- Case and dial of a white square wall clock, used at -10 to 40 °C; 200,000 a year.
- Datum: centre of the dial's back, z forward, y to twelve.
- Movement: 56 × 56 × 16 mm, centred behind z = 0; must neither turn nor touch the wall. Its M8 bush is 6 mm long; washer and nut take 2.5 mm.
- Glass pane: 274 mm square, corners R18, 2 mm thick, 3.7 N; back face at z = 24.2.
- Rim: skirt 277.6 mm square inside, 1.2 mm thick. The lip's back is at z = 26.5, but outside a 270.4 mm square the rim is hollow up to z = 28.8. Slots 11.2 mm wide lie 108 mm either side of each side's middle, back edges at z = 22.2.
- Minute hand sweeps 91.5 mm radius at z = 10.7.
- Nail: shank 3.5 mm, head 8 mm, its front 6 to 14 mm off the wall; downward pull 25 N.
- Wall no further back than z = -25.
- Raised numerals at least 30 mm high and sixty minute marks, seen through a 268 mm window.

One ABS moulding does all of this, with a single slide for the hanger.

The dial has a flat 174 mm panel and a band rising at 20 degrees. Numeral faces lie at z = 22, 2.2 mm behind the pane. The numerals are 37 mm high and cored from behind to 1.6 mm walls, which avoids thick sections. At twelve they start 94 mm out, clear of the minute hand.

The flange carries the pane between eight kerbs with 0.55 mm of play a side; cooling to -10 °C takes about 0.3 mm. Eight barbs, ramped in front and square behind, reach about 1 mm into the rim's slots.

A 58 mm pocket takes the movement, and lugs 0.3 mm from its sides stop it turning. The side wall ends at z = -17, 1 mm behind the movement.

The keyhole has a 9 mm entry and a 4 mm slot in a 2.4 mm plate. Below it a 45 degree ramp guides a low nail up to the entry. A notch in the top wall lets the slide out.

The part in CadQuery (millimetres):

```python
"""Body."""

import math
import cadquery as cq

SIZE, CORNER = 280, 21
FRONT = 30  # crown of the rim
BACK = -17  # plane that lies on the wall
WALL, ROOT_R = 2, 0.3
DRAFT, DEEP_DRAFT = 1, 0.6  # the lesser on ribs and deep walls
MOVEMENT_W = 56
RIM_FACE = 6
RIM_WALL = 1.2
LIP = 3.5
GLASS_LAP, GLASS_T = 3, 2  # the pane's edge follows the lip, round the corners too
GLASS = SIZE - 2 * (RIM_FACE - GLASS_LAP)
LIP_GAP = 0.3  # takes the thickest pane between the tightest mouldings
LIP_BACK = FRONT - LIP
LAND = LIP_BACK - LIP_GAP - GLASS_T  # glass on the body's flange
SHOULDER = LAND - WALL  # back of the flange
CATCH_PITCH, BARB_W, BARB_GRIP, BARB_LAND = 216, 10, 1, 0.4  # near the corners, where the rim is stiff
PANEL, PANEL_CORNER, BAND_SLOPE = 174, 15, 20
BAND, BAND_CORNER = 310, 29  # the sloping band before it is trimmed to the case
MARK_TRACK, MARK_REACH, MARK_L, MARK_H, MARK_FLANK = 81.5, 108, 5, 0.8, 20
MINUTE_MARK_W, HOUR_MARK_W = 2, 3
DIAL_HOLE = 8.3  # for the movement's M8 x 0.75 bush
NUMERAL_TRACK, NUMERAL_TOP, DIGIT_H, DIGIT_GAP = 112.5, 22, 37, 2.5
NUMERAL_SHIFT = {5: 5, 7: -2}  # sideways from the hour's own line
NUMERAL_WALL = 1.6  # cored from behind
LEAST_FLAT = 0.3  # between a sharp corner and an arc; a shorter one is left out
DIGITS = {  # outline, then counters, as corners (x, y, radius); the 9 is the 6 turned over
    "0": [[(-10, 0, 9.5), (10, 0, 9.5), (10, 37, 9.5), (-10, 37, 9.5)],
          [(-1.5, 5, 1.2), (1.5, 5, 1.2), (1.5, 32, 1.2), (-1.5, 32, 1.2)]],
    "1": [[(-1, 0, 1), (7, 0, 1), (7, 37, 1), (3, 37, 1), (-1, 33.5, 10), (-7, 30.5, 1), (-7, 27, 1), (-1, 26.5, 2.5)]],
    "2": [[(-9.5, 0, 1), (9.5, 0, 1), (9.5, 6, 1), (-0.5, 6, 0.6), (10, 23, 14), (10, 37, 9), (-10, 37, 9.5),
           (-10, 25, 1), (-2, 25, 1), (-2, 32, 1.8), (2, 32, 1.8), (2, 26, 6), (-9.5, 5, 2)]],
    "3": [[(-10, 0, 8.5), (10, 0, 8.5), (10, 19.5, 4), (7, 21.5, 0.6), (10, 23.5, 4), (10, 37, 8), (-10, 37, 8),
           (-10, 26, 1), (-1.5, 26, 1), (-1.5, 32, 1.2), (1.5, 32, 1.2), (1.5, 23.5, 2), (-3.5, 23.5, 1), (-3.5, 18, 1),
           (1.5, 18, 2), (1.5, 5, 1.2), (-1.5, 5, 1.2), (-1.5, 15, 1), (-10, 15, 1)]],
    "4": [[(0, 0, 1), (7.5, 0, 1), (7.5, 6.5, 0.6), (10, 6.5, 1), (10, 12.5, 1), (7.5, 12.5, 0.6), (7.5, 37, 1),
           (-3, 37, 1), (-10, 13, 2), (-10, 6.5, 1), (0, 6.5, 0.6)],
          [(-4.5, 12.5, 0.6), (0, 12.5, 0.6), (0, 29, 0.6)]],
    "5": [[(-10, 0, 9), (10, 0, 9), (10, 28, 7), (0.5, 28, 3), (-2.5, 26.5, 0.6), (-2.5, 31, 0.6), (8, 31, 1), (8, 37, 1),
           (-10, 37, 1), (-10, 19, 1), (-1.5, 19, 1), (-1.5, 22, 1.2), (1.5, 22, 1.2), (1.5, 6, 1.2), (-1.5, 6, 1.2),
           (-1.5, 14.5, 1), (-10, 14.5, 1)]],
    "6": [[(-10, 0, 9), (10, 0, 9), (10, 24.5, 6), (-1.5, 24.5, 0.6), (-1.5, 31.5, 1.2), (1.5, 31.5, 1.2), (1.5, 27, 1),
           (10, 27, 1), (10, 37, 8.5), (-10, 37, 9)],
          [(-1.5, 6, 1.2), (1.5, 6, 1.2), (1.5, 18.5, 1.2), (-1.5, 18.5, 1.2)]],
    "7": [[(-6, 0, 1), (2, 0, 1), (8, 28, 10), (8, 37, 1), (-8, 37, 1), (-8, 30.5, 1), (-0.5, 30.5, 0.6)]],
    "8": [[(-10, 0, 8.5), (10, 0, 8.5), (10, 18, 5), (7.5, 21, 0.6), (10, 24, 5), (10, 37, 9), (-10, 37, 9),
           (-10, 24, 5), (-7.5, 21, 0.6), (-10, 18, 5)],
          [(-1.5, 6, 1.2), (1.5, 6, 1.2), (1.5, 17.5, 1.2), (-1.5, 17.5, 1.2)],
          [(-1.5, 23.5, 1.2), (1.5, 23.5, 1.2), (1.5, 31.5, 1.2), (-1.5, 31.5, 1.2)]],
}
FLANGE_INSET = RIM_WALL + 0.3  # the flange carries the glass and locates the rim
SIDE_INSET, SIDE_WALL = 5.7, 2.5  # the side wall's inner face is just hidden by the lip
NEST_L, NEST_PITCH, NEST_H, NEST_LEAD = 50, 110, 3, 0.3  # two kerbs a side centre the pane and bear its weight
NEST_PLAY = 0.55  # takes the moulding's tolerance and its shrinking at -10 C
POCKET, POCKET_CORNER = 58, 4  # for a standard 56 mm movement
LUG_PITCH, LUG_PLAY = 42, 0.3  # lugs in the pocket keep the movement from turning
RIB, RIB_H, RIB_END = 1.2, 6, 112
HANGER_W, HANGER_L, HANGER_TOP, HANGER_WALL, KEY_PLATE = 16, 42, 86, 1.6, 2.4
HANGER_RAMP = 14  # at 45 degrees: a nail that comes too low rides up it into the keyhole
KEY_ENTRY, KEY_SLOT, KEY_DROP, NAIL_Y, NAIL_ROOM = 9, 4, 12, 77, 14.2  # keyhole for a nail or wall screw
NOTCH_W, NOTCH_DRAFT = 26, 5  # lets the hanger's slide out of the mould


def tan(degrees):
    return math.tan(math.radians(degrees))


def bends(corners):
    """Each corner's point and radius, and the vectors to the corners before and after it."""
    points = [cq.Vector(x, y) for x, y, _ in corners]
    return [
        (here, corners[i][2], points[i - 1] - here, points[(i + 1) % len(points)] - here)
        for i, here in enumerate(points)
    ]


def rounded(corners, z):
    """A closed wire at z from corners (x, y, radius); those with no radius stay sharp."""
    path = cq.Workplane(origin=(0, 0, z))
    for i, (here, r, back, on) in enumerate(bends(corners)):
        half = back.getAngle(on) / 2
        reach = r / math.tan(half)
        start = here + back.normalized() * reach
        if i == 0:
            path = path.moveTo(start.x, start.y)
        elif not r or corners[i - 1][2] or back.Length - reach > LEAST_FLAT:
            path = path.lineTo(start.x, start.y)
        if r:
            inward = (back.normalized() + on.normalized()).normalized()
            middle = here + inward * (r / math.sin(half) - r)
            end = here + on.normalized() * reach
            path = path.threePointArc((middle.x, middle.y), (end.x, end.y))
    return path.close().val()


def shrunk(corners, by):
    """The corners of the outline that runs so far inside; sharp outer corners stay sharp."""
    moved = []
    for here, r, back, on in bends(corners):
        turn = math.copysign(1, on.cross(back).z)  # -1 at a re-entrant corner
        inward = (back.normalized() + on.normalized()).normalized()
        at = here + inward * (turn * by / math.sin(back.getAngle(on) / 2))
        moved.append((at.x, at.y, max(r - turn * by, 0) if r or turn < 0 else 0))
    return moved


def tapered(corners, z0, z1, angle):
    """The outline at z0, carried to z1 with draft: it narrows on the way."""
    far = shrunk(corners, abs(z1 - z0) * tan(angle))
    return cq.Workplane(obj=cq.Solid.makeLoft([rounded(corners, z0), rounded(far, z1)], True))


def rectangle(width, length, corner=0, y=0):
    """The corners of a rectangle centred at y."""
    return [
        (-width / 2, y - length / 2, corner),
        (width / 2, y - length / 2, corner),
        (width / 2, y + length / 2, corner),
        (-width / 2, y + length / 2, corner),
    ]


def square(size, corner, inset=0):
    """A round-cornered square, or the outline that runs so far inside it."""
    return rectangle(size - 2 * inset, size - 2 * inset, corner - inset)


def on_square(angle, half, reach=math.inf):
    """Where a hand at this angle crosses a square track."""
    x, y = math.sin(math.radians(angle)), math.cos(math.radians(angle))
    length = min(half / max(abs(x), abs(y)), reach)
    return x * length, y * length


def on_sides(piece, pitch):
    """The piece at two places on each side of the case, turned so that its +x points out through that side."""
    placed = cq.Workplane()
    for angle in (0, 90, 180, 270):
        for y in (-pitch / 2, pitch / 2):
            placed.add(piece.translate((0, y, 0)).rotate((0, 0, 0), (0, 0, 1), angle))
    return placed


def digit_block(digit, wall):
    """A digit from its face down through the dial; with a wall, the core inside it."""
    if digit == "9":
        return digit_block("6", wall).rotate((0, 0, 0), (0, 0, 1), 180)
    outline, *counters = [[(x, y - DIGIT_H / 2, r) for x, y, r in corners] for corners in DIGITS[digit]]
    outline = [(x, y, r if r > wall else 0) for x, y, r in outline]
    block = tapered(shrunk(outline, wall), NUMERAL_TOP - wall, WALL / 2, -DRAFT)
    for counter in counters:
        block = block.cut(tapered(shrunk(counter, -wall), NUMERAL_TOP - wall, WALL / 2, DRAFT))
    return block


def numerals(wall=0):
    """The fifteen digits, each number set on the square track at its hour."""
    blocks = cq.Workplane()
    for hour in range(1, 13):
        widths = [2 * max(x for x, _, _ in DIGITS[d.replace("9", "6")][0]) for d in str(hour)]
        x, y = on_square(30 * hour, NUMERAL_TRACK)
        x += NUMERAL_SHIFT.get(hour, 0) - (sum(widths) + DIGIT_GAP * (len(widths) - 1)) / 2
        for digit, width in zip(str(hour), widths):
            blocks.add(digit_block(digit, wall).translate((x + width / 2, y, 0)))
            x += width + DIGIT_GAP
    return blocks


def bowl(z):
    """The flat panel at z and the band that slopes up from it, filled."""
    panel = rounded(square(PANEL, PANEL_CORNER), z)
    band = rounded(square(BAND, BAND_CORNER), z + (BAND - PANEL) / 2 * tan(BAND_SLOPE))
    return cq.Workplane(obj=cq.Solid.makeLoft([panel, band], True))


def dial():
    """The dished dial with its hollow numerals and sixty marks."""
    hollow = bowl(WALL).cut(numerals())
    inset = SIDE_INSET - SIDE_WALL / 2
    case = (
        cq.Workplane()
        .box(SIZE - 2 * inset, SIZE - 2 * inset, 2 * FRONT)
        .edges("|Z")
        .fillet(CORNER - inset)
    )
    dish = bowl(0).cut(hollow).cut(numerals(NUMERAL_WALL)).intersect(case)
    marks = cq.Workplane()  # minute marks
    for angle in range(0, 360, 6):
        x, y = on_square(angle, MARK_TRACK, MARK_REACH)
        width = MINUTE_MARK_W if angle % 30 else HOUR_MARK_W
        mark = tapered(rectangle(width, MARK_L), WALL, WALL + MARK_H, MARK_FLANK)
        marks.add(mark.rotate((0, 0, 0), (0, 0, 1), -angle).translate((x, y, 0)))
    return dish.union(marks)


def under_ramp(inset=0):
    """All that lies below the hanger's sloping underside, or below a face so far inside it."""
    y = HANGER_TOP - HANGER_L + HANGER_RAMP + inset * math.sqrt(2)
    return (
        cq.Workplane("YZ")
        .polyline([
            (y + HANGER_L, BACK - HANGER_L),
            (y - HANGER_L, BACK + HANGER_L),
            (y - HANGER_L, BACK - HANGER_L),
        ])
        .close()
        .extrude(HANGER_W, both=True)
    )


def nail_room():
    """The room behind the keyhole, open toward twelve o'clock."""
    mouth = rectangle(HANGER_W - 2 * HANGER_WALL, NAIL_ROOM, 1)
    return (
        tapered(mouth, 0, HANGER_L - HANGER_WALL, DEEP_DRAFT)
        .rotate((0, 0, 0), (1, 0, 0), 90)
        .translate((0, HANGER_TOP, BACK + KEY_PLATE + NAIL_ROOM / 2))
        .cut(under_ramp(HANGER_WALL))
    )


def keyhole():
    slot = (
        cq.Workplane(origin=(0, NAIL_Y - KEY_DROP / 2, BACK))
        .slot2D(KEY_DROP + KEY_SLOT, KEY_SLOT, 90)
        .extrude(2 * KEY_PLATE)
    )
    return (
        cq.Workplane(origin=(0, NAIL_Y - KEY_DROP, BACK))
        .circle(KEY_ENTRY / 2)
        .extrude(2 * KEY_PLATE)
        .union(slot)
    )


def barb():
    """Ramped toward the front, square behind."""
    root, tip = SIZE / 2 - FLANGE_INSET, SIZE / 2 - RIM_WALL + BARB_GRIP
    return (
        cq.Workplane("XZ")
        .polyline([(root, SHOULDER), (tip, SHOULDER), (tip, SHOULDER + BARB_LAND), (root, LAND)])
        .close()
        .extrude(BARB_W / 2, both=True)
    )


def kerb():
    """Stands on the flange beside the pane, with a lead-in at its top."""
    inner, outer = GLASS / 2 + NEST_PLAY, SIZE / 2 - FLANGE_INSET
    return (
        cq.Workplane("XZ", origin=(0, 0, LAND))
        .polyline([(inner, 0), (outer, 0), (outer, NEST_H), (inner + NEST_LEAD, NEST_H), (inner, GLASS_T)])
        .close()
        .extrude(NEST_L / 2, both=True)
    )


band_end = 0.75 * WALL + (SIZE / 2 - SIDE_INSET - PANEL / 2) * tan(BAND_SLOPE)

# movement pocket, and the ribs from its corners
arm = tapered(rectangle(2 * RIB_END, RIB), 0, -RIB_H, DEEP_DRAFT)
lug = tapered(rectangle(RIB, RIB), 0, -RIB_H, DEEP_DRAFT).translate((MOVEMENT_W / 2 + LUG_PLAY + RIB / 2, 0, 0))
ribs = (
    tapered(square(POCKET, POCKET_CORNER, -RIB), 0, -RIB_H, DEEP_DRAFT)
    .union(arm.rotate((0, 0, 0), (0, 0, 1), 45))
    .union(arm.rotate((0, 0, 0), (0, 0, 1), -45))
    .cut(tapered(square(POCKET, POCKET_CORNER), 0, -RIB_H, -DEEP_DRAFT))
    .union(on_sides(lug, LUG_PITCH))
)

hanger = tapered(
    rectangle(HANGER_W, HANGER_L, 1, y=HANGER_TOP - HANGER_L / 2), 0, BACK, DEEP_DRAFT
).cut(under_ramp())

# notch above the hanger
notch_top = NOTCH_W / 2 - (2 * WALL - BACK) * tan(NOTCH_DRAFT)
notch = (
    cq.Workplane("XZ", origin=(0, SIZE / 2, 0))
    .polyline([
        (-NOTCH_W / 2, BACK - WALL),
        (NOTCH_W / 2, BACK - WALL),
        (notch_top, WALL),
        (-notch_top, WALL),
    ])
    .close()
    .extrude(2 * SIDE_INSET)
)

inside = square(SIZE, CORNER, SIDE_INSET)
body = (
    cq.Workplane(origin=(0, 0, SHOULDER))  # flange
    .rect(SIZE - 2 * FLANGE_INSET, SIZE - 2 * FLANGE_INSET)
    .extrude(WALL)
    .edges("|Z")
    .fillet(CORNER - FLANGE_INSET)
    .union(tapered(square(SIZE, CORNER, SIDE_INSET - SIDE_WALL), SHOULDER, BACK, DEEP_DRAFT))
    .cut(tapered(inside, band_end, LAND, -DRAFT))
    .cut(tapered(inside, band_end, BACK, -DEEP_DRAFT))
    .union(on_sides(barb(), CATCH_PITCH))
    .union(on_sides(kerb(), NEST_PITCH))
    .cut(notch)
    .union(dial())
    .union(ribs)
    .union(hanger)
)

panel_back = max(
    body.faces("|Z").filter(lambda f: abs(f.Center().z) < 0.01).vals(),
    key=lambda f: f.Area(),
)
body = body.newObject([e for wire in panel_back.innerWires() for e in wire.Edges()]).fillet(ROOT_R)

# rib that ties the hanger to the pocket
tie_l = HANGER_TOP - HANGER_L + RIB_H - POCKET / 2
tie = tapered(rectangle(RIB, tie_l, y=(POCKET + RIB + tie_l) / 2 + tie_l / 2 - tie_l / 2), 0, -RIB_H, DEEP_DRAFT)
body = (
    body.union(tie)
    .cut(nail_room())
    .cut(keyhole())
    .cut(cq.Workplane().circle(DIAL_HOLE / 2).extrude(FRONT, both=True))
)

result = body
```
